A bicycle robot's rider, about 41 g, sits on a saddle that needs a support on the robot's centreline, 4 mm thick to suit its neighbours' slots. Taking x rearward and z up from the floor under the front axle, the support joins a cross plate at x 52.3 to 56.3 that is slotted from its top down to z 58, and a 4 mm deck that falls 5 degrees rearward and is slotted from x 52.1, z 73.7 (mid-plane) to its rear end. On the deck, just ahead of the support, a screw of the steering servo reaches back to x 28.8 at z 80.5. The saddle's underside is at z 104, with a mortise at x 41 to 49. A 14.4 mm battery lies on the deck against the left face, held by a 2.5 mm cable tie that crosses at (50.3, 93.0) and (48.0, 66.6); the rider's hip tie crosses at (55.7, 98.6), sloping 27 degrees. 200 a year, used indoors.

The support has to lock into two plates that cross it in different directions, and halved joints do that without brackets. I cut it by laser from 4 mm plywood.

A 4.2 mm slot from the lower edge, at z 44, up to z 58 drops over the cross plate. A second slot, sloping 5 degrees and open to the front, takes the deck. Above the deck the plate reaches forward as a foot about 23 mm long, which steadies the seat against fore-and-aft rocking. Below it the lip is only about 9 mm long.

An 8 mm tab on the top edge enters the saddle. Two 4 x 3 mm holes, above and below the deck, let the battery's tie pull the cell against both deck and upright. A third, turned 27 degrees, lets the hip tie lie flat. Slot mouths and tab have 0.5 mm lead-ins for assembly by hand, and the joints are glued.

The model, in build123d:

```python
"""Seat upright, lying flat: x rearward and y up (the brief's z) from the floor under the front axle, z from the right face to the left."""

from build123d import *

RAKE = 5  # degrees by which the deck falls rearward
PLY = 4  # set to the measured sheet: every slot follows it
PLAY = 0.1  # a side, in every slot and mortise
LEAD_IN = 0.5  # on the mouths of slots and the ends of tabs
DECK_TOP = 80
DECK_LOW = DECK_TOP - PLY
UPRIGHT_JOINT_U = 45.5
UPRIGHT_LIP_U = 22
UPRIGHT_MOUTH_U = 36.7
CROSS_FRONT = 52.3
CROSS_REAR = CROSS_FRONT + PLY
CROSS_JOINT_Z = 58
UPRIGHT_LOW = 44
SADDLE_LOW = 104
SADDLE_TAB = (41, 49)
TIE_HOLE = (4, 3)
CELL_TIE_U, CELL_TIE_LOW, CELL_TIE_HIGH = 42, 72, 95.5
HIP_TIE_HOLE, HIP_TIE_SLANT = (55.7, 98.6), 27
RAKED_2D = Rot(0, 0, -RAKE)


def raked(u, w):
    """x and y of a point given as u along the deck and w square to it, from the same origin."""
    p = (RAKED_2D * Pos(u, w)).position
    return p.X, p.Y


def patch(x0, x1, y0, y1, mode=Mode.SUBTRACT):
    """A rectangle between limits in the open sketch."""
    with Locations(((x0 + x1) / 2, (y0 + y1) / 2)):
        Rectangle(abs(x1 - x0), abs(y1 - y0), mode=mode)


def lead_in(plate, *corners):
    """Chamfers the corners of the open plate that lie nearest to these points."""
    edges = plate.edges().filter_by(Axis.Z)
    chamfer([edges.sort_by_distance((x, y, PLY / 2))[0] for x, y in corners], LEAD_IN)


def outline(corners):
    """A face in the open sketch through corners (x, y), or (x, y, radius) where they are rounded."""
    with BuildSketch() as face:
        with BuildLine():
            Polyline(*[c[:2] for c in corners], close=True)
        make_face()
        for x, y, r in (c for c in corners if len(c) == 3):
            fillet(face.vertices().sort_by_distance((x, y, 0))[0], r)
    add(face.sketch)


with BuildPart() as part:
    with BuildSketch():
        outline([(49.7, UPRIGHT_LOW), (60, UPRIGHT_LOW), (62.3, 46.3), raked(56, DECK_LOW - 2.5), raked(66, DECK_LOW - 2.5), raked(66, DECK_TOP), (60.3, 86), (60.3, SADDLE_LOW),
                 (39.5, SADDLE_LOW), (39.5, 101.5), (45.5, 96.5, 1), (29, 80.5), raked(UPRIGHT_LIP_U, DECK_LOW), raked(UPRIGHT_MOUTH_U, DECK_LOW), (43.2, 50.5)])
        patch(*SADDLE_TAB, SADDLE_LOW, SADDLE_LOW + PLY, Mode.ADD)
        patch(CROSS_FRONT - PLAY, CROSS_REAR + PLAY, 40, CROSS_JOINT_Z)
        with Locations(RAKED_2D):
            patch(15, UPRIGHT_JOINT_U, DECK_LOW - PLAY, DECK_TOP + PLAY)
            patch(CELL_TIE_U - TIE_HOLE[0] / 2, CELL_TIE_U + TIE_HOLE[0] / 2, CELL_TIE_HIGH, CELL_TIE_HIGH + TIE_HOLE[1])
            patch(CELL_TIE_U - TIE_HOLE[0] / 2, CELL_TIE_U + TIE_HOLE[0] / 2, CELL_TIE_LOW - TIE_HOLE[1], CELL_TIE_LOW)
        with Locations(HIP_TIE_HOLE):
            Rectangle(*TIE_HOLE, rotation=HIP_TIE_SLANT, mode=Mode.SUBTRACT)
    extrude(amount=PLY)
    lead_in(part, (CROSS_FRONT, UPRIGHT_LOW), (CROSS_REAR, UPRIGHT_LOW), raked(UPRIGHT_LIP_U, DECK_TOP), raked(UPRIGHT_MOUTH_U, DECK_LOW),
            *[(x, SADDLE_LOW + PLY) for x in SADDLE_TAB])

result = part.part
```
